Side brushes sweep dust inward in front of a floor robot. This is the hub that joins the bristles to the drive spindle. Heights are above the floor, on the spindle's axis.

- Spindle: a 4.5 mm hexagon from a shoulder at z 15.8 down to z 6.9. Below it a split tip reaches z 4.4, with two barbs 5.3 mm across that spring outward under a ledge at z 7.
- Bristles: three bought nylon tufts, 2 mm thick, evenly spaced; they must reach 46 mm from the axis and press lightly on the floor.
- Room: a dish above, 12 mm in radius from z 10.5 to z 17.
- Turns at 103 rpm; the drive slips at 9 mN m.
- The owner pushes it on and pulls it off by hand to clear hair.
- Two a robot, 400,000 a year.

PP is tough enough for a part that is clicked on and off, and cheap at this volume. The hub is moulded, and the three tuft holes are then drilled, because they slope and would each need a slide in the mould.

A hexagonal socket, with a little play round the 4.5 mm spindle, carries the torque. It ends at z 7, where a wider round pocket gives the barbs a ledge to catch. The pocket is open below.

The tufts are rooted 5 mm from the axis at z 7 and droop by 11°. Over the remaining 41 mm they would fall 41 x tan 11° = 8 mm, which is 1 mm below the floor, so the tips press lightly on it. A solid block behind the rim backs each hole and gives it about 5 mm of depth.

The outer rim, 10 mm in radius, stops at z 10. Only a slim neck rises into the dish.

CAD program (FreeCAD, mm):

```python
"""Brush hub."""

import FreeCAD as App
import Part
from FreeCAD import Vector
from math import cos, pi, radians, sin, tan

DRAFT = 1
TUFTS = 3
DISH_Z = 17
HEX_AF, HEX_Z, BRUSH_R, BRUSH_Z, BRUSH_RIM_Z = 4.5, 7, 10, 3, 10
TUFT_D = 2
TUFT_ROOT_R = 5
TUFT_ROOT_Z = 7
TUFT_DROOP = 11
SPINDLE_SHOULDER = DISH_Z - 1.2
ORIGIN, Z_AXIS = Vector(0, 0, 0), Vector(0, 0, 1)


def pad(width, length, z, at=(0, 0)):
    """A rectangular wire at height z."""
    x, y = at
    corners = [(-1, -1), (1, -1), (1, 1), (-1, 1), (-1, -1)]
    return Part.makePolygon([Vector(x + i * width / 2, y + j * length / 2, z) for i, j in corners])


def turned(*corners):
    """Revolves a profile of (radius, z) corners about the z axis."""
    points = [Vector(r, 0, z) for r, z in corners]
    profile = Part.Face(Part.makePolygon(points + points[:1]))
    return profile.revolve(ORIGIN, Z_AXIS, 360)


def post(radius, z0, z1, draft=DRAFT):
    """A round boss or hole from z0 up to z1, narrowing toward z1."""
    height = z1 - z0
    return Part.makeCone(radius, radius - height * tan(radians(draft)), height, Vector(0, 0, z0))


def hexagon(flats, z):
    """A hexagonal wire at height z, with a corner on +x."""
    radius = flats / 2 / cos(pi / 6)
    return Part.makePolygon([Vector(radius * cos(k * pi / 3), radius * sin(k * pi / 3), z) for k in (0, 1, 2, 3, 4, 5, 0)])


def make_brush_blank():
    """The hub as it leaves the mould, before the tufts' holes are drilled."""
    r, floor = BRUSH_R, BRUSH_Z + 1.4
    hub = turned((0, BRUSH_Z), (r - 0.15, BRUSH_Z), (r, BRUSH_RIM_Z), (r - 1.4, BRUSH_RIM_Z), (r - 1.5, floor), (4.5, floor), (4.25, SPINDLE_SHOULDER), (0, SPINDLE_SHOULDER))
    bottom_rim = [e for e in hub.Edges if isinstance(e.Curve, Part.Circle) and abs(e.CenterOfMass.z - BRUSH_Z) < 0.01]
    hub = hub.makeFillet(1, bottom_rim)

    top = TUFT_ROOT_Z + 2
    inset = (top - floor) * tan(radians(DRAFT))
    block = Part.makeLoft([pad(5.6, 3.9, floor, (6.5, 0)), pad(5.6 - 2 * inset, 3.9 - 2 * inset, top, (6.5, 0))], True, True)
    blocks = [block.rotated(ORIGIN, Z_AXIS, 360 * k / TUFTS) for k in range(TUFTS)]
    hub = hub.multiFuse(blocks).removeSplitter()

    hub = hub.cut(post(3.2, BRUSH_Z, HEX_Z))
    flats = HEX_AF + 0.45
    inset = (SPINDLE_SHOULDER - HEX_Z) * tan(radians(0.9))
    socket = Part.makeLoft([hexagon(flats - 2 * inset, HEX_Z), hexagon(flats, SPINDLE_SHOULDER)], True, True)
    return hub.cut(socket)


def make_brush_hub():
    hub = make_brush_blank()
    droop = radians(TUFT_DROOP)
    hole = Part.makeCylinder(TUFT_D / 2, BRUSH_R, Vector(TUFT_ROOT_R, 0, TUFT_ROOT_Z), Vector(cos(droop), 0, -sin(droop)))
    for k in range(TUFTS):
        hub = hub.cut(hole.rotated(ORIGIN, Z_AXIS, 360 * k / TUFTS))
    return hub.removeSplitter()


result = make_brush_hub()
Part.show(result)
```
